On a radio-driven tracked vehicle, the control box's front needs a panel for the main switch, the charge socket and a stub antenna, all of which stay wired when the cover is lifted. The cover measures 226 x 152 mm outside, in 2.28 mm sheet with 2.5 mm inside radii, and is screwed to the panel from the sides with M4, 11 mm behind the front face at 40 and 125 mm over the deck. Two M4 threads in the deck lie 12 mm ahead of the face, 70 mm either side of the middle, and a row of connector nuts starts about 5 mm behind it. The switch has a 40 mm body, 43 mm deep, and a 22.3 mm hole with an anti-turn notch to 24.1 mm; the socket's thread is M16 and the antenna's M8. Production is 120 a year.

The connector nuts settle which way this panel stands. A 20 mm foot bent into the box would land on them, so the foot points out, ahead of the face, where its two screws are also easy to reach. The side flanges still point in, to meet the cover's screws with M4 clinch nuts.

It is 1.52 mm 5052, laser-cut with three bends. The height of 147.2 mm clears the cover's bend radii, and 0.2 mm a side is left for coats and bend scatter. A 2 mm relief at each end of the 160 mm foot parts its bend from the flat sheet beside it, which would otherwise tear.

The fittings sit high, at 122 to 126 mm, over the connectors and their leads. The 40 mm switch body then ends 142 mm up, still below the panel's top. Switch, socket and antenna are 45 to 47 mm apart, so each nut can be turned. The switch hole has a 3.2 mm wide notch at the top that stops it from turning.

CAD program (CadQuery, mm):

```python
"""Front panel."""

import cadquery as cq

SIDES = (1, -1)  # left, right
THIN = 1.52
THIN_BEND = 2
CLEAR = {3: 3.4, 4: 4.5, 5: 5.5, 6: 6.6, 8: 9, 10: 11}  # clearance holes
CLINCH = {3: (4.2, 6.3, 1.5), 4: (5.4, 7.9, 2), 5: (6.4, 8.7, 2), 6: (8.7, 11, 4), 8: (10.5, 12.7, 5.5)}  # hole, body, height
BOX_W = 226
BOX_H = 152
COVER, COVER_BEND = 2.28, 2.5  # gauge and inside radius: with all its vents, a thinner cover is too limp to be tumbled
PANEL_H, PANEL_FLANGE, PANEL_SCREW, PANEL_ROWS = BOX_H - COVER - COVER_BEND, 18, 11, (40, 125)
PANEL_PLAY = 0.2  # on each side, for the coats and the bends
PANEL_FOOT, PANEL_FOOT_W, PANEL_RELIEF = 20, 160, 2  # each panel is screwed to the deck by a foot that points ahead
PANEL_FOOT_X, PANEL_FOOT_Y = 12, {1: 70, -1: 38}  # its screws, on the front and rear panel
STOP_HOLE = 22.3
SWITCH_AT, SOCKET_AT, ANTENNA_AT = (47, 122), (0, 122), (-45, 126)  # on the front panel
SWITCH_NOTCH = (3.2, 24.1)  # IEC 60947-5-1: the notch that keeps the main switch from turning


def end_panel(way, holes, windows=()):
    """An end of the box: its face lies on x = 0, its flanges point along way and its foot ahead."""
    edge, knee = BOX_W / 2 - COVER - PANEL_PLAY, 2 * THIN + THIN_BEND
    bend = THIN + THIN_BEND  # outside radius
    panel = (
        cq.Workplane("XY")
        .lineTo(0, edge - bend)
        .tangentArcPoint((way * bend, edge), relative=False)
        .lineTo(way * PANEL_FLANGE, edge)
        .lineTo(way * PANEL_FLANGE, edge - THIN)
        .lineTo(way * bend, edge - THIN)
        .tangentArcPoint((way * THIN, edge - bend), relative=False)
        .lineTo(way * THIN, 0)
        .mirrorX()
        .extrude(PANEL_H)
    )
    panel = panel.cut(
        cq.Workplane("XY").box(2 * THIN, PANEL_FOOT_W + 2 * PANEL_RELIEF, knee, centered=(True, True, False))
    )

    back = (way - 1) * THIN / 2
    foot = (
        cq.Workplane("XZ")
        .moveTo(back, knee)
        .lineTo(back, bend)
        .tangentArcPoint((back + bend, 0), relative=False)
        .lineTo(PANEL_FOOT, 0)
        .lineTo(PANEL_FOOT, THIN)
        .lineTo(back + bend, THIN)
        .tangentArcPoint((back + THIN, bend), relative=False)
        .lineTo(back + THIN, knee)
        .close()
        .extrude(PANEL_FOOT_W / 2, both=True)
    )
    panel = panel.union(foot)

    panel = panel.cut(
        cq.Workplane("XY")
        .pushPoints([(PANEL_FOOT_X, side * PANEL_FOOT_Y[-way]) for side in SIDES])
        .circle(CLEAR[4] / 2)
        .extrude(THIN)
    )
    panel = panel.cut(
        cq.Workplane("XZ")
        .pushPoints([(way * PANEL_SCREW, z) for z in PANEL_ROWS])
        .circle(CLINCH[4][0] / 2)
        .extrude(BOX_W, both=True)
    )
    for at, d in holes:
        panel = panel.cut(cq.Workplane("YZ").center(*at).circle(d / 2).extrude(way * THIN))
    for at, size in windows:
        window = cq.Sketch().rect(*size).vertices().fillet(1)
        panel = panel.cut(cq.Workplane("YZ").center(*at).placeSketch(window).extrude(way * THIN))
    return panel


notch = (SWITCH_AT[0], SWITCH_AT[1] + STOP_HOLE / 2), (SWITCH_NOTCH[0], 2 * (SWITCH_NOTCH[1] - STOP_HOLE))

result = end_panel(-1, [(SWITCH_AT, STOP_HOLE), (SOCKET_AT, 16.3), (ANTENNA_AT, 8.3)], [notch])
```
